A glue pot at 200 °C hangs on a steel carrier under an aluminium base that should stay near 50 °C. This part fills the 4.3 mm between carrier and base, and should pass less than 20 W. Three 8 mm shoulder screws go through it; from the first, the others lie at x 21, y −28 and x 55, y −30 mm. Light spring washers press the carrier up against it, and the carrier slides about 0.5 mm as it heats. The pot's side stands at y 16, and a roller's end screw at x 41, y −6 must stay within reach from below. The yearly need is 60.

PTFE stands 200 °C for good, conducts little and lets the carrier slide without grease. The pressure is light, so its softness does no harm.

The outline is a bent strip that joins the three screws and leaves the rest open. It keeps 8 mm from the pot and about 15 mm from the axis of the roller's screw. Its face is about 1,370 mm² after the holes, so at 0.25 W/mK it passes 0.25 × 0.00137 × 150 / 0.0043 = 12 W. A full rectangle round the three screws would pass more and cover the roller's screw.

One piece is easier to fit from below than three loose washers. It is milled from sheet to 4.3 mm, with 9.5 mm holes that leave it room to grow between the screws, and rounded corners.

The heat sets the size of these holes. At a mean of 125 °C the PTFE grows by about 0.00013 × 63 × 105 = 0.86 mm between the outer screws and the base by only 0.04 mm. Holes of 8.5 mm would take up just 0.5 mm, so the strip would jam about 0.3 mm short and might bow. At 9.5 mm they take up 1.5 mm, which leaves about 0.7 mm to spare.

CAD program (OpenSCAD, mm):

```openscad
// Heat barrier, in the gluing head's own frame: the first screw is at (-187, 50), and the base's underside at z 26.

$fn = 96;
eps = 0.01;

BASE_Z = 26;
POT_FEET = [[-187, 50], [-166, 22], [-132, 20]];
POT_SCREW = [8, 8];
CARRIER_THICK = 3;
WAVE_GAP = 0.7;
POT_Z = BASE_Z - POT_SCREW[1] + WAVE_GAP + CARRIER_THICK;
BARRIER_OUTLINE = [[-195, 58, 4], [-195, 44, 6], [-172, 13, 8], [-124, 12, 4], [-124, 28, 4], [-158, 30, 8], [-178, 58, 4]];

function xy(corner) = [corner[0], corner[1]];
function unit(v) = v / norm(v);

// The arc that rounds the corner at here, between the corners before and after it.
function rounded(before, here, after, size) =
    let (
        back = unit(before - here),
        on = unit(after - here),
        half = acos(back * on) / 2,
        centre = here + unit(back + on) * size / sin(half),
        start = here + back * size / tan(half) - centre,
        from = atan2(start[1], start[0]),
        turn = sign(cross(on, back)) * (180 - 2 * half),
        steps = ceil(abs(turn) / 360 * $fn)
    )
    [for (i = [0 : steps]) centre + size * [cos(from + turn * i / steps), sin(from + turn * i / steps)]];

// A closed outline, counterclockwise. A corner's third number rounds it.
module outline(corners) {
    n = len(corners);
    polygon([
        for (k = [0 : n - 1])
            each rounded(xy(corners[(k + n - 1) % n]), xy(corners[k]), xy(corners[(k + 1) % n]), corners[k][2])
    ]);
}

module barrier() {
    difference() {
        translate([0, 0, POT_Z])
            linear_extrude(BASE_Z - POT_Z)
                outline(BARRIER_OUTLINE);
        for (p = POT_FEET)
            translate([p[0], p[1], POT_Z - eps])
                cylinder(r = POT_SCREW[0] / 2 + 0.75, h = BASE_Z - POT_Z + 2 * eps);  // hot, the strip outgrows the base by 0.8 between the outer screws
    }
}

barrier();
```
